Design a fixed pin that carries a small idler gear on the outside of an aluminium wrist casting. Heights are from the casting's face, which has a 10 mm reamed hole 16 mm deep. A 12 × 28 × 8 ball bearing sits from 5 to 13 mm, its inner ring to be held both ways. The gear round it has a 24 mm lip bore below the bearing, from 3 to 5 mm, and the pin must stop the gear from slipping down. A cover leaves 18 mm of height. The gear pushes sideways with up to 830 N at 9 mm; 800 pins a year.

At the casting's face the load gives 830 × 9 = 7.5 N m, or 76 MPa in a 10 mm section, so a pin pressed in at one end is strong enough in tempered 42CrMo4. It is turned from bar, and the journal is ground.

The shank is 14 mm long and 0.03 mm over the hole, for a press fit. A 30 mm flange, 2.6 mm thick, rests on the casting and spreads the tilting load. It also reaches under the gear's 24 mm lip, with 0.4 mm to spare, so the gear cannot slip down. A 16 mm shoulder up to 5 mm carries the bearing's inner ring and stays clear of the lip. The 12 mm journal has a circlip groove at 13 mm, just above the bearing, and ends at 16 mm, under the cover.

The part in CadQuery (millimetres):

```python
"""Idler pin."""

import cadquery as cq

CHAMFER = 0.5
GRIP = 0.03
RING_GRIP = 0.01
JOURNAL = 12 + RING_GRIP  # bore of a 6001 bearing
IDLER_PIN = [(10 + GRIP, -14, 0), (30, 0, 2.6), (16, 2.6, 5), (JOURNAL, 5, 16)]  # its flange keeps the idler on the bearing
CIRCLIP_GROOVE, CIRCLIP_SLOT = 11.5, 1.1
CIRCLIP_END = 3


def step(d, start, end):
    """A cylinder along z, from start to end."""
    return cq.Workplane("XY", origin=(0, 0, start)).circle(d / 2).extrude(end - start)


shank, flange, shoulder, journal = [step(*s) for s in IDLER_PIN]

piece = (
    shank.faces("<Z").edges().chamfer(CHAMFER)
    .union(flange.edges("%CIRCLE").chamfer(CHAMFER))
    .union(shoulder.faces(">Z").edges().chamfer(CHAMFER))
    .union(journal.faces(">Z").edges().chamfer(CHAMFER))
)

circlip_groove = (
    cq.Workplane("XY", origin=(0, 0, IDLER_PIN[-1][2] - CIRCLIP_END))
    .circle(CIRCLIP_GROOVE)
    .circle(CIRCLIP_GROOVE / 2)
    .extrude(CIRCLIP_SLOT)
)

result = piece.cut(circlip_groove)
```
